- Holds one end of an air rudder's vertical hinge pin on a model airboat. The same piece serves top and bottom, port and starboard.
- Datum: the pin's axis and the seat's plane.
- Pin: 3.0 mm diameter, turning ±35°. A 4.2 mm shoulder and a 6 mm retaining clip lie on either side of the bracket, at least 3.3 mm apart.
- One 2.2 mm screw stands 8 mm ahead of the pin. The seat begins about 5 mm ahead of the pin and is 4 to 7 mm wide.
- A fixed stop on the seat, 4 to 5 mm wide, has its face 11.6 mm ahead of the pin.
- Worst load: about 30 N fore and aft, when the rudder jams and the servo stalls.
- Spray, no lubrication, little play.
- 20,000 a year.

This is an unlubricated bearing in spray, so the material is acetal, which slides dry and hardly swells. At 20,000 a year it is injection moulded.

The bracket is a flat bar, 7 mm wide and 3 mm thick, round at the pin and square at the other end. The thickness leaves at least 0.3 mm of play between shoulder and clip. The square end lies 0.1 mm from the stop, so a single screw is enough: before it meets the stop, the bar can turn only 2 to 3° round a centred screw, or 5 to 7° if it first slips aft by the 0.15 mm of play in the screw's hole.

The eye finishes at 3.1 mm. It is moulded 0.2 mm a side smaller and reamed in a jig, because play here goes straight into the steering. Both mouths are opened slightly to lead the pin in.

Beside the eye, two strips of 1.95 × 3 mm carry the 30 N at about 3 MPa.

The model, in CadQuery:

```python
"""Rudder bracket."""

import cadquery as cq

DRAFT = 1
CLEAR_D = 2.5
CROSSBAR_X = 19
RUDDER_X = 11
PIVOT_D = 3
BRACKET_T = 3
BRACKET_W = 7
EYE_PLAY = 0.1
BRACKET_REACH = CROSSBAR_X - RUDDER_X

eye = (PIVOT_D + EYE_PLAY) / 2
end_x = BRACKET_REACH + BRACKET_W / 2

result = (
    cq.Workplane("XY")
    .moveTo(0, -BRACKET_W / 2)
    .lineTo(end_x, -BRACKET_W / 2)
    .lineTo(end_x, BRACKET_W / 2)
    .lineTo(0, BRACKET_W / 2)
    .threePointArc((-BRACKET_W / 2, 0), (0, -BRACKET_W / 2))
    .close()
    .extrude(BRACKET_T, taper=DRAFT)
    .faces(">Z")
    .workplane(origin=(0, 0, BRACKET_T))
    .cskHole(2 * eye, 2 * (eye + 0.2), 90)
    .faces("<Z")
    .edges(cq.selectors.RadiusNthSelector(0))
    .chamfer(0.3)
    .faces(">Z")
    .workplane(origin=(BRACKET_REACH, 0, BRACKET_T))
    .hole(CLEAR_D)
)
```
